I need a support for the long cable runs inside the hollow main beam of a container carrier. Measure y from the vehicle's middle. Cross plates stand at y = 1,000, 2,506 and 2,926, each with an opening 860 wide and 480 high. The support rests on the openings' lower edges, and the next one starts at y = 3,402. Its end at y = 2 hangs free, 4 mm from the free end of a like support in the vehicle's other half.

It holds six cables of 32 mm side by side and a second layer on top, 20 kg/m in all. Leave 100 mm free each side of the centreline, where cables come up, and at least 400 mm of height for a fitter to crawl through. The same support must serve farther along, where the plates stand closer. It is dry in there, but the vehicle shakes. We use 320 a year.

The free end governs, since the support overhangs the plate at y = 1,000 by about a metre. A flat strip would sag and let cables slide off, so I bend a channel from 3 mm S355, laser-cut and folded twice. S355 also welds straight to the cross plates.

It is 220 mm wide, 214 inside, which takes six 32 mm cables with 22 to spare. The sides are 60 high. The second layer's centres lie about 51 mm up, so the sides still hold it, and 413 mm of the opening stays free above the cables. With 20 kg/m of cable and 8 of its own, the overhang bends the channel with 137 Nm. Its section modulus is about 6,100 mm³, so the stress is 22 MPa.

The length is 3,396 mm, which leaves a 4 mm gap to the next tray for cutting and welding errors. The inside bends have a 6 mm radius. There are no holes, so one plain piece fits every position. With edges left sharp by the laser, the cables would chafe on the tray's ends as the vehicle shakes, and a fitter could cut his or her hands on the sides. So all cut edges are rounded to 0.5 mm, before the sheet is folded.

The part in build123d (millimetres):

```python
"""Cable tray, built about its own middle, which lies at y = 1,700 in the vehicle and beside the centreline; z = 0 is its underside, on the openings' lower edges."""

from build123d import *

TRAY_W = 220
TRAY_H = 60
TRAY_L = 3400
TRAY_T = 3
EDGE_R = 0.5  # on all cut edges, which cables and hands meet; rounded before folding
ACROSS = Plane((0, 0, 0), (1, 0, 0), (0, -1, 0))  # a sketch in x and z


def bent_section(points, t, r, plane):
    """Sheet of thickness t on the left of the line through the points, bent with inside radius r."""
    points = [Vector(*p) for p in points]
    lefts = [Vector(0, 0, 1).cross(b - a).normalized() for a, b in zip(points, points[1:])]
    sides = []
    for off in (0, t):
        at, edges = points[0] + lefts[0] * off, []
        for p, m, n in zip(points[1:], lefts, lefts[1:]):
            reach = r + t if m.cross(n).Z > 0 else -r
            centre = p + (m + n) * (reach / (1 + m.dot(n)))
            arc = [centre + way * (off - reach) for way in (m, (m + n).normalized(), n)]
            edges += [Edge.make_line(at, arc[0]), Edge.make_three_point_arc(*arc)]
            at = arc[2]
        sides += [*edges, Edge.make_line(at, points[-1] + lefts[-1] * off)]
    ends = [Edge.make_line(p, p + n * t) for p, n in ((points[0], lefts[0]), (points[-1], lefts[-1]))]
    return plane * Face(Wire(sides + ends))


with BuildPart() as part:
    extrude(bent_section([(-TRAY_W / 2, TRAY_H), (-TRAY_W / 2, 0), (TRAY_W / 2, 0), (TRAY_W / 2, TRAY_H)], TRAY_T, 6, ACROSS), TRAY_L / 2 - 2, both=True)
    # the edges round both ends and along the tops of the sides
    fillet(part.edges().filter_by(lambda edge: abs(edge.center().Y) > 1 or edge.center().Z > TRAY_H - 1), EDGE_R)

result = part.part
```
